We need the air chamber and backbone of a belt cleaner that blows dust off a sander's belt.

Measure from the closed end. 22 nozzles with R1/8 taper threads (9.73 mm at a gauge length of 4 mm) stand in one line, the first at 140 mm and the rest every 50 mm. Their outlets total 25 mm² and must see nearly equal pressure. Each end takes an M22 x 1.5 stud 18 mm long. Under its shoulder is a neck 19.6 mm across and 3 mm wide, with a 19 x 2 O-ring. The closed end's plug goes on past its stud, 19 mm across, to 39 mm deep. The shoulders sit 1,345 mm apart. A structural steel tab joins the outside at 1,310 mm and passes on 10 Nm.

The part's tube may be 32 mm across at most. It enters the machine with its nozzles in, which make it 46.5 mm wide. It carries dry air at 7 bar, is tested at 10.5, and takes 200 N at mid-length between supports 1,300 mm apart. Keep it under 4.5 kg. We build 300 a year.

Equal pressure asks for a bore much larger than the 25 mm² of outlets, and the tube's outside is capped at 32 mm. Stock drawn tube of 30 x 5 in mild steel gives 314 mm² and can be welded to the tab. It is sawn to 1,345 mm.

The wall is settled from both sides. At 5 mm each port is closed all round for 4.2 mm, enough for the nozzle's gauge length. At 4 mm that falls to 3.2 mm, and the 22 mm bore leaves no metal for the M22 thread. At 6 mm the 18 mm bore stops the 19 mm plug, and the part weighs about 4.6 kg, over the limit; as built it is about 4.1 kg.

Each end is reamed 22.8 mm across and 5 mm deep, which squeezes the O-ring by a fifth. A 24 mm countersunk mouth leads the ring in. Full thread reaches 19 mm deep for the 18 mm stud. Ports and ends are cut after the tab is welded on, so that heat can't move them. Under 200 N the pipe springs about 1.4 mm.

The model, in build123d:

```python
"""Pipe. Along Z from the plugged end; the 1/8 ports look to +X."""

from build123d import *

R18_D = 9.73
M22_D = 22
M22_CORE = 20.5
PIPE_D = 30
PIPE_L = 1345
PIPE_WALL = 5  # each port is closed all round for more than the nozzle's gauge length
PIPE_BORE = PIPE_D - 2 * PIPE_WALL
NOZZLES = 22
NOZZLE_PITCH = 50
FIRST_PORT = 140
PORTS = [FIRST_PORT + i * NOZZLE_PITCH for i in range(NOZZLES)]
END_THREAD, END_DEPTH = 23, 27  # 19 of full thread, and the tap's lead
SEAT_D, SEAT_DEPTH = 22.8, 5  # reamed for the O-ring
SEAT_MOUTH, SEAT_ANGLE = 24, 90  # wider than the fitted O-ring, which it leads in

with BuildPart() as pipe:
    with BuildSketch():
        Circle(PIPE_D / 2)
        Circle(PIPE_BORE / 2, mode=Mode.SUBTRACT)
    extrude(amount=PIPE_L)
    with BuildSketch(Plane.YZ):
        with Locations(*[(0, z) for z in PORTS]):
            Circle(R18_D / 2)
    extrude(amount=PIPE_D, mode=Mode.SUBTRACT)
    with Locations(Rot(180, 0, 0), Pos(0, 0, PIPE_L)):
        CounterBoreHole(M22_CORE / 2, M22_D / 2, END_THREAD, END_DEPTH)
        CounterSinkHole(SEAT_D / 2, SEAT_MOUTH / 2, SEAT_DEPTH, SEAT_ANGLE)

result = pipe.part
```
